Each leg of a three-phase reactor needs an insulating tube on which its aluminium foil is wound and which then slides over the core. The leg is 90 x 50 mm, stacked from glued packets that may sit slightly out of line, and the window between the lower and upper yoke is 136 mm high. The upper yoke must rest on the leg alone. The foil is 108 mm high and starts 8 mm above the lower yoke. At most 3.5 mm may lie between leg and foil, not counting the foil's start flag, 5 mm thick, which is wound in against one narrow side of the tube. The winding carries 400 V mains, is tested at 3 kV and reaches 120 C, with a thermal cut-out at 135 C. We wind 5400 a year.

Heat rules out ordinary moulded plastics, and a seam would be the weak spot at 3 kV. So I wind the tube from glass cloth on a mandrel and bond it with class H resin, which is made for 180 C.

The bore is 91 x 51 mm, half a millimetre free on each side, so that packets glued a little askew still enter. The wall is 2.5 mm. Together that puts the foil 3 mm from the leg, inside the 3.5 allowed; over the start flag it is 8 mm. The outer corners have a 3 mm radius, so the first turn of foil is not creased.

The tube is 135 mm high, 1 mm less than the window, and so the upper yoke cannot land on it. It stands on the lower yoke and runs past both edges of the foil, which leaves 8 mm of surface between foil and core at the bottom and more at the top.

CAD program (build123d, mm):

```python
"""Large former."""

from build123d import *

STACK = 90
FORMER = 3
LARGE_REACTOR = dict(limb=50, pitch=110, window=136, gap=1.8, build=24, turns=20, foil=1, mm2=50, tie=200, at=(40,))  # 0.37 mH with fringing and leakage, 1.05 T
FORMER_ROOM = 1  # of its bore over the glued packets of a limb
FORMER_PLAY = 1  # under the upper yoke, which must seat on the gap plates alone
CUT = Mode.SUBTRACT
XY = Plane.XY


def prism(shape, start, end, plane=XY, mode=Mode.ADD, draft=0):
    """Extrudes a sketch between two heights over a plane; with draft it narrows toward the end."""
    way = plane.z_dir if end > start else -plane.z_dir
    faces = [f if f.normal_at().dot(way) > 0 else -f for f in (plane.offset(start) * shape).faces()]
    extrude(faces, amount=abs(end - start), dir=way, taper=draft, mode=mode)


def oblongs(w, h, r=0, points=((0, 0),), angle=0):
    with BuildSketch() as sketch:
        with Locations(*points):
            RectangleRounded(w, h, r, rotation=angle) if r else Rectangle(w, h, rotation=angle)
    return sketch.sketch


size = LARGE_REACTOR

with BuildPart() as part:
    prism(oblongs(STACK + 2 * FORMER, size["limb"] + 2 * FORMER, FORMER), 0, size["window"] - FORMER_PLAY)
    prism(oblongs(STACK + FORMER_ROOM, size["limb"] + FORMER_ROOM, 0.5), 0, size["window"], mode=CUT)

result = part.part
```
